We need the two long members of a chassis that carries a sheet cabinet and a tilting mast. One design must serve left and right; that makes 400 a year.

Measure x from the machine's middle and y from the cabinet's front.
- Two cross members, 40 mm square, end against it at x = 224, centred at y = 42 and 338.
- The cabinet's skin is at x = 266. There are 42 mm of height below the deck, and y may run from 5 to 538.
- Posts 40 mm square stand on it at y = 152 and, on the right only, at y = 385, centred on x = 244.
- Cabinet tabs with M6 threads rest on its top at x = 244, y = 70 and 280. Their screws come from below.

The post at 152 brings 1,800 N, up or down, and with it up to 270 N along y, 406 mm above the deck: towards the front when the load is down, towards the back when it is up. The one at 385 brings 2,400 N, acting 46 mm inboard of x = 244. Indoor building sites.

A closed square tube suits this member, because the rear post twists it as well as bending it. I take 40 x 40 x 3 mm in S235: it matches the posts and cross members for welding, and fits the 42 mm between cross members and skin.

Between the cross members the first post gives 1,800 N x 110 x 186 / 296 mm = 124 N m. Its 270 N along y act 426 mm above the tube's axis, a moment of 115 N m, which adds 115 x 110 / 296 = 43 N m just in front of the post. On a section modulus of about 5,000 mm³ the 167 N m make 33 MPa. The post at 385 overhangs the rear cross member by 47 mm. That gives 113 N m of bending there, or 23 MPa, and 2,400 N x 46 mm = 110 N m of twist, or about 13 MPa of shear.

The tube is sawn to 510 mm and starts flush with the front cross member, at y = 22.

Each cabinet screw has a 6.6 mm hole in the top wall and a 12 mm hole straight below it. The 10 mm screw head passes the lower hole and clamps only the top wall, so tightening can't crush the tube. Both rows lie on the centre line, which lets one piece serve both sides.

The model, in build123d:

```python
"""Side tube. The origin is the tube's middle, which lies at x = 244 on either side, y = 277 and 20 mm below the deck; Z is up."""

import math
from collections import namedtuple
from build123d import *

RIGHT = (1, 0, 0)
USER = (0, -1, 0)
UP = (0, 0, 1)
DOWN = (0, 0, -1)
PITCH = {3: 0.5, 4: 0.7, 5: 0.8, 6: 1.0, 8: 1.25, 10: 1.5, 12: 1.0, 16: 2.0, 22: 1.0}
CORE = {3: 2.5, 4: 3.3, 5: 4.2, 6: 5.0, 8: 6.8, 10: 8.5, 12: 11.0, 16: 14.0}
CLEAR = {3: 3.4, 4: 4.5, 5: 5.5, 6: 6.6, 8: 9.0, 10: 11.0}
TUBE, TUBE_WALL, TUBE_R = 40, 3, 3
SIDE_TUBE_L = 510
CROSS_Y = (42, 338)
SIDE_TUBE_Y = CROSS_Y[0] - TUBE / 2 + SIDE_TUBE_L / 2
ACCESS_D = 12
TAB_Y = (70, 280)
Bore = namedtuple("Bore", "at along d depth kind blind cbore csk", defaults=("drill", False, None, 0))


def clearance(at, along, size, depth, cbore=None, csk=0):
    return Bore(Vector(at), Vector(along), CLEAR[size], depth, "drill", False, cbore, csk)


def drilled(at, along, d, depth):
    return Bore(Vector(at), Vector(along), d, depth)


def pilot_d(hole):
    """The drill that goes before a tap or a reamer."""
    return CORE[hole.d] if hole.kind == "tap" else hole.d - 0.2 if hole.kind == "ream" else hole.d


def pilot_depth(hole):
    """Full-diameter depth of that drill in a blind hole."""
    return hole.depth + (3 * PITCH[hole.d] if hole.kind == "tap" else 1.5)


def facing(at, z_dir, x_dir=None):
    return Location(Plane(origin=at, z_dir=z_dir, x_dir=x_dir))


def outline(corners):
    """A face through corners (u, v) or (u, v, radius)."""
    points, arcs = [Vector(c[0], c[1]) for c in corners], []
    for k, corner in enumerate(corners):
        p, radius = points[k], corner[2] if len(corner) > 2 else 0
        a, b = (points[k - 1] - p).normalized(), (points[(k + 1) % len(points)] - p).normalized()
        half = math.radians(a.get_angle(b)) / 2
        reach = radius / math.tan(half)
        arcs.append((p + a * reach, p + (a + b).normalized() * (radius / math.sin(half) - radius) if radius else None, p + b * reach))
    edges = []
    for (start, middle, end), after in zip(arcs, arcs[1:] + arcs[:1]):
        if middle is not None:
            edges.append(Edge.make_three_point_arc(start, middle, end))
        if (after[0] - end).length > 1e-6:
            edges.append(Edge.make_line(end, after[0]))
    face = Face(Wire(edges))
    return face if face.normal_at().Z > 0 else -face


def drill(holes):
    """Cuts holes with their counterbores, countersinks and, below blind ones, the pilot hole."""
    for form in dict.fromkeys(h[2:] for h in holes):
        alike = [h for h in holes if h[2:] == form]
        h, r = alike[0], alike[0].d / 2
        mouth = [(h.cbore[0] / 2, 0), (h.cbore[0] / 2, h.cbore[1]), (r, h.cbore[1])] if h.cbore else [(h.csk / 2, 0), (r, h.csk / 2 - r)] if h.csk else [(r, 0)]
        floor = [(r, h.depth), (0, h.depth)]
        if h.blind:
            core = pilot_d(h) / 2
            floor = [(r, h.depth), (core, h.depth), (core, pilot_depth(h)), (0, pilot_depth(h) + 0.6 * core)]
        tool = Solid.revolve(Plane.XZ * outline([(0, 0), *mouth, *floor]), 360, Axis.Z)
        with Locations(*[facing(h.at, h.along) for h in alike]):
            add(tool, mode=Mode.SUBTRACT)


XZ = Plane(origin=(0, 0, 0), x_dir=RIGHT, z_dir=USER)
SIDE_TUBE_HOLES = [h for y in TAB_Y for h in (drilled((0, y - SIDE_TUBE_Y, -TUBE / 2), UP, ACCESS_D, TUBE_WALL), clearance((0, y - SIDE_TUBE_Y, TUBE / 2), DOWN, 6, TUBE_WALL))]
length = SIDE_TUBE_L
plane = XZ
holes = SIDE_TUBE_HOLES

with BuildPart() as tube:
    with BuildSketch(plane):
        RectangleRounded(TUBE, TUBE, TUBE_R)
        Rectangle(TUBE - 2 * TUBE_WALL, TUBE - 2 * TUBE_WALL, mode=Mode.SUBTRACT)
    extrude(amount=length / 2, both=True)
    drill(holes)

result = tube.part
```
